- Holds a mitre gear at its distance from a ball bearing on a thin drive shaft.
- Datum: front face of the bearing's inner ring. That ring is 10 mm in bore and 12.9 mm outside; the outer ring turns at another speed.
- The gear's hub, 22 mm across, must stop at z = 25. Its position sets the tooth mesh.
- The shaft is 10 mm. Bearing, this part and gear all go on from the same end.
- Another gear's front face passes 12.5 mm from the shaft's axis.
- Thrust from the teeth: about 50 N, toward the bearing.
- Runs in gear oil at up to 3,000 rpm.
- 400 needed yearly.

Since everything goes on from one end, the shaft can't have a shoulder between bearing and gear. A loose sleeve does that job. Its length, 25 mm, places the gear, so length and square ends matter most.

The outside is 12.8 mm, just under the inner ring's 12.9 mm. Between bore and chamfer it bears on about two thirds of the ring's face. It can't rub on the outer one: even 0.25 mm off centre, as far as the bore lets it stray, its flat end reaches 6.45 mm from the axis, which is just the inner ring's edge. The balls hold the outer ring farther out. The bore is 10.5 mm, which slides freely over the shaft, so the end faces alone align the sleeve.

That leaves 42 mm² of steel, and 50 N presses on it with little more than 1 MPa. The passing gear stays 6.1 mm away. C45 is turned and cut off from bar, with a 0.2 mm chamfer on both outer edges.

The model, in build123d:

```python
"""Rod spacer."""

from build123d import *

MY = Rot(90, 0, 0)
HERE = Location()
ROD_SPACER = (10.5, 12.8, 25)


def outline(points):
    """A closed sketch. A third number rounds that corner, or chamfers it if negative."""
    if sum(a[0] * b[1] - b[0] * a[1] for a, b in zip(points, [*points[1:], points[0]])) < 0:
        points = points[::-1]
    with BuildSketch() as sketch:
        Polygon(*[p[:2] for p in points], align=None)
        for u, v, size in (p for p in points if len(p) > 2):
            corner = sketch.vertices().sort_by_distance((u, v, 0))[0]
            (fillet if size > 0 else chamfer)(corner, abs(size))
    return sketch.sketch


def turned(profile, at=HERE, mode=Mode.ADD):
    """Revolves a profile of (radius, z)."""
    revolve(at * MY * outline(profile), Axis.Z.located(at), mode=mode)


def spacer_profile(bore, outside, length):
    return [(bore / 2, 0), (outside / 2, 0, -0.2), (outside / 2, length, -0.2), (bore / 2, length)]


profile = spacer_profile(*ROD_SPACER)

with BuildPart() as piece:
    turned(profile)

result = piece.part
```
